Floor of a wheeled waiter robot that weighs 47 kg loaded, 5 of it 310 mm ahead of centre; its weight should steady the tall body on mopped floors. In mm from the robot's axis (x/y, y rearward) it passes 125x32 tyres at ±176/0, axle 37.5 below, and 21 mm guide bushings at ±137/±52, each held by M4 at y±16; it takes M12 stop screws at ±143/0, casters by four M6 (±21/±21) about ±60/-153 and ±95/134, M8 skids on radius 196 at 0, ±38 and ±163° from the front, M8 mast feet at ±55/±42, M6 pillars at ±165/±85, M4 at 0/117, 0/193, ±25/-65, ±54/78 and -102/62 (the last for the earth tag, on top), 25 mm battery straps at ±24/84 and ±24/226, a 44 mm cable grommet at 0/-31 and a 64x24 plug slot at 0/-95. The skirt round it has 246 mm inside radius, with 25 mm ribs reaching in to 235 at both sides; 150 a year.

Weight is wanted here, so the plate is 8 mm mild steel and fills the skirt: 243 mm radius leaves 3 mm at the sides and back. That makes 9.7 kg. Its front edge is cut back to 214 mm, because steel out there would help the load to tip the robot; the front skid is still covered.

Laser cutting gives the outline and large openings in one pass. The small holes are drilled in a jig, as many are tapped; 8 mm is enough thread for M4 and M6. Powder coating stands up to mopping. The threads are plugged for it, and a 10 mm circle round the earth tag's hole is masked on top, as the tag must sit on bare steel.

At the plate's underside a tyre is 100 mm long, so each wheel slot is 116 x 40 and leaves 8 mm at the ends and 4 at the sides. Notches 40 mm wide let the ribs pass. The bushing holes are 21.5 mm, so that each bushing can settle on its rod before it is screwed down. The skids' screws are countersunk from above.

CAD program (FreeCAD, mm):

```python
"""Base plate."""

import math
import FreeCAD as App
import Part
from FreeCAD import Vector

SIDES = (1, -1)  # the robot's own left (+x), then its right


def pair(x, y=0):
    return [(side * x, y) for side in SIDES]


def four(x, y):
    return pair(x, -y) + pair(x, y)


def about(middle, points):
    return [(middle[0] + x, middle[1] + y) for x, y in points]


CLEAR = {3: 3.4, 4: 4.5, 5: 5.5, 6: 6.6, 8: 9}
SKID_COUNTERSINK = 18.2
TRACK = 352
CARRIER_X = 116
GUIDE_X = 21
GUIDE_Y = 52
BUSHING_BOLTS = [(0, -16), (0, 16)]
BUSHING_HOLE = 21.5  # lets each bushing settle on its rod before its screws are tightened
BUFFER_X = 27
BUMP_SCREW_D = 12
BASE_T = 8
BASE_R = 243
RIB_NOTCH = (9, 40)
BASE_SETBACK = 29  # its front edge is set back, as weight ahead of the casters would help the tray to tip it
BUMP_SCREWS = pair(CARRIER_X + BUFFER_X)
BUSHINGS = four(CARRIER_X + GUIDE_X, GUIDE_Y)
BUSHING_SCREWS = [point for bushing in BUSHINGS for point in about(bushing, BUSHING_BOLTS)]
WHEEL_SLOT = (40, 116)
CASTERS = pair(60, -153) + pair(95, 134)  # as far out as they can swivel, 3 clear of the rubber trim on the skirt's lower rim
SKID_CIRCLE_R, SKID_TURNS = 196, (0, 38, -38, 163, -163)  # just inside that rubber trim, in degrees from the front
SKIDS = [(SKID_CIRCLE_R * math.sin(math.radians(turn)), -SKID_CIRCLE_R * math.cos(math.radians(turn))) for turn in SKID_TURNS]
CASTER_BOLTS = four(21, 21)
CASTER_SCREWS = [point for caster in CASTERS for point in about(caster, CASTER_BOLTS)]
LOWER_PILLARS = four(165, 85)
GROMMET_HOLE = 44
BASE_WAY = (0, -31)
HEADER_SLOT = (64, 24)
EARTH_AT = (-102, 62)
BATTERY, BATTERY_Y = (166, 140, 125), 155  # right at the back, against the tray's load
BATTERY_STUDS = about((0, BATTERY_Y), [(0, -38), (0, 38)])
STRAP_X, STRAP_W, STRAP_T = 24, 25, 1.5
TRACK_Y = -82
HEADER_Y = -95
TRACK_SCREWS = pair(25, TRACK_Y + 17)
READER_Y = 78
READER_SCREWS = pair(54, READER_Y)
BASE_TAPS = {BUMP_SCREW_D: BUMP_SCREWS, 6: CASTER_SCREWS, 4: [*TRACK_SCREWS, *READER_SCREWS, EARTH_AT, *BUSHING_SCREWS]}
UPRIGHTS = four(55, 42)


def holes(points, d):
    """Cutters for round holes through the plate."""
    return [Part.makeCylinder(d / 2, BASE_T, Vector(x, y, 0)) for x, y in points]


def rounded(points, length, width, r):
    """Cutters for rectangular openings with rounded corners."""
    cutters = []
    for x, y in points:
        box = Part.makeBox(length, width, BASE_T, Vector(x - length / 2, y - width / 2, 0))
        upright = [e for e in box.Edges if e.BoundBox.ZLength > BASE_T / 2]
        cutters.append(box.makeFillet(r, upright))
    return cutters


def slots(points, length, width):
    """Cutters for round-ended slots along x."""
    r = width / 2
    s = length / 2 - r
    wire = Part.Wire([
        Part.LineSegment(Vector(-s, -r, 0), Vector(s, -r, 0)).toShape(),
        Part.Arc(Vector(s, -r, 0), Vector(s + r, 0, 0), Vector(s, r, 0)).toShape(),
        Part.LineSegment(Vector(s, r, 0), Vector(-s, r, 0)).toShape(),
        Part.Arc(Vector(-s, r, 0), Vector(-s - r, 0, 0), Vector(-s, -r, 0)).toShape(),
    ])
    slot = Part.Face(wire).extrude(Vector(0, 0, BASE_T))
    return [slot.translated(Vector(x, y, 0)) for x, y in points]


plate = Part.makeCylinder(BASE_R, BASE_T)
plate = plate.common(Part.makeCylinder(BASE_R, BASE_T, Vector(0, BASE_SETBACK, 0)))

cutters = rounded(pair(BASE_R), 2 * RIB_NOTCH[0], RIB_NOTCH[1], 3)
cutters += rounded(pair(TRACK / 2), *WHEEL_SLOT, 6)
cutters += slots([(0, HEADER_Y)], *HEADER_SLOT)
cutters += slots(about((0, BATTERY_Y), four(STRAP_X, (BATTERY[1] + STRAP_T) / 2)), STRAP_W + BASE_T, BASE_T)
cutters += holes([BASE_WAY], GROMMET_HOLE)
cutters += holes(BUSHINGS, BUSHING_HOLE)
cutters += holes(UPRIGHTS, CLEAR[8])
cutters += holes(LOWER_PILLARS, CLEAR[6])
cutters += holes(BATTERY_STUDS, CLEAR[4])
for d, points in BASE_TAPS.items():
    cutters += holes(points, d)
cutters += holes(SKIDS, CLEAR[8])
plate = plate.cut(cutters)

sink = (SKID_COUNTERSINK - CLEAR[8]) / 2  # depth of a 90 degree countersink
plate = plate.cut([
    Part.makeCone(CLEAR[8] / 2, SKID_COUNTERSINK / 2, sink, Vector(x, y, BASE_T - sink))
    for x, y in SKIDS
])

result = plate
Part.show(result)
```
